One oil line on a forklift attachment, from a union at the top left to a cylinder port near the middle. Coordinates are x to the right from the frame's middle, y forward from the truck's carriage, z up.

Both ends are 8 mm cutting-ring fittings. The tube stops in the union at (-451, -11, 618), leaving toward -x. It stops in the port at (44, 36, 319), arriving toward +x. On the way down, clamps hold it at x -528, y 11.5, z 348 and 475. There a fixed bar slides past behind y 5, and the frame's upright begins at y 19. The frame's top bar ends at x -520.

Along the lower run a fork carrier slides past. Keep behind y 46, above z 298 and below z 339. Pressure is 281 bar at most. The truck shakes it all day, outdoors. 600 a year, each fitted without forcing.

The fittings ask for an 8 mm tube. With a 1.5 mm wall, thick for so small a tube, 281 bar gives 28.1 × (8² + 5²) / (8² - 5²) = 64 MPa at the bore, so mild steel S235 is ample, and the wall is stiff enough for a cutting ring. It is zinc plated against rain.

All five bends have one radius, 17 mm, so the CNC bender needs a single tool. From the union the tube kinks forward, then turns down past the top bar's end with 4 mm to spare. Behind the upright it has 3.5 mm in front and 2.5 mm to the sliding bar. It turns in at z 319 and jogs forward between x -360 and -300 to reach the port's line. There its front is at y 40, which leaves 6 mm to the carrier.

Both ends are straight, so the tube can be pushed into the port's fitting and swung into its clamps.

CAD program (CadQuery, mm):

```python
"""Closing tube, from the union to the slave cylinder's port. Its end in the union, (-451, -11, 618) in the frame, lies at the origin; the axes point as in the frame."""

import math
import cadquery as cq


def sin(angle):
    return math.sin(math.radians(angle))


def cos(angle):
    return math.cos(math.radians(angle))


def tan(angle):
    return math.tan(math.radians(angle))


WIDTH = 1100
SIDE_W = 30
BAR_L = WIDTH - 2 * SIDE_W
INSIDE = BAR_L / 2
MASTER = dict(outer=45, side=-1, base_port=-10)
SLAVE = dict(outer=40, side=1, head_port=5)  # its ports lean back, clear of the carrier's way
GUIDE_Y = 39
GUIDE_Z = 279
CYLINDER_PITCH = 75
PORT_AXIS = 16
PORT_FLAT = 1
HEAD_PORT_X = 53
BASE_PORT_X = 446
BRACKET_X = -440
UNION_Y = -11
CLOSE_Z = 618
UNION_L = 25
FITTING_L = 23
TUBE_IN = 14
TUBE_D, TUBE_WALL, TUBE_R = 8, 1.5, 17
TUBE_PITCH = 14
CLAMP_X = -INSIDE - SIDE_W / 2
CLOSE_X = CLAMP_X + TUBE_PITCH / 2
TOP_KINK_X = -484
CLOSE_JOG = (-360, -300)


def bends(points, radii):
    """Start, middle and end of the arc at each inner corner of a bent rod or tube."""
    arcs = []
    for before, corner, after, radius in zip(points, points[1:], points[2:], radii):
        into, out = (corner - before).normalized(), (after - corner).normalized()
        half = math.degrees(into.getAngle(out)) / 2
        arcs.append((
            corner - into * (radius * tan(half)),
            corner + (out - into).normalized() * (radius * (1 / cos(half) - 1)),
            corner + out * (radius * tan(half)),
        ))
    return arcs


def make_bent(points, radii, diameter, wall):
    edges = []
    last = points[0]
    for start, middle, end in bends(points, radii):
        if (start - last).Length > 0.01:
            edges.append(cq.Edge.makeLine(last, start))
        edges.append(cq.Edge.makeThreePointArc(start, middle, end))
        last = end
    edges.append(cq.Edge.makeLine(last, points[-1]))
    path = cq.Wire.assembleEdges(edges)

    return (
        cq.Workplane(cq.Plane(origin=points[0], normal=points[1] - points[0]))
        .circle(diameter / 2)
        .circle(diameter / 2 - wall)
        .sweep(path)
    )


def axis_of(cylinder, x):
    """The point of a positioning cylinder's axis at x from the middle, toward its base."""
    return cq.Vector(cylinder["side"] * x, GUIDE_Y, GUIDE_Z + cylinder["side"] * CYLINDER_PITCH)


def port_way(cylinder, angle):
    """From a cylinder's axis toward the guide rod, leaning back by angle."""
    return cq.Vector(0, -sin(angle), -cylinder["side"] * cos(angle))


def port(cylinder, x, angle, height=PORT_AXIS):
    return axis_of(cylinder, x) + port_way(cylinder, angle) * (cylinder["outer"] / 2 - PORT_FLAT + height)


BASE_FITTING = port(MASTER, BASE_PORT_X, MASTER["base_port"])
TUBE_Y = BASE_FITTING.y - 2 * TUBE_R  # the tube runs down just behind the frame's upright
TUBE_STOP = FITTING_L - TUBE_IN
UNION_STOP_X = BRACKET_X - UNION_L + TUBE_IN
SLAVE_OUT = port(SLAVE, HEAD_PORT_X - TUBE_STOP, SLAVE["head_port"])
CLOSING_ROUTE = [
    cq.Vector(UNION_STOP_X, UNION_Y, CLOSE_Z),
    cq.Vector(TOP_KINK_X, UNION_Y, CLOSE_Z),
    cq.Vector(CLOSE_X, TUBE_Y, CLOSE_Z),
    cq.Vector(CLOSE_X, TUBE_Y, SLAVE_OUT.z),
    cq.Vector(CLOSE_JOG[0], TUBE_Y, SLAVE_OUT.z),
    cq.Vector(CLOSE_JOG[1], SLAVE_OUT.y, SLAVE_OUT.z),
    SLAVE_OUT,
]


def from_start(route):
    return [point - route[0] for point in route]


route = CLOSING_ROUTE

result = make_bent(from_start(route), [TUBE_R] * len(route), TUBE_D, TUBE_WALL)
```
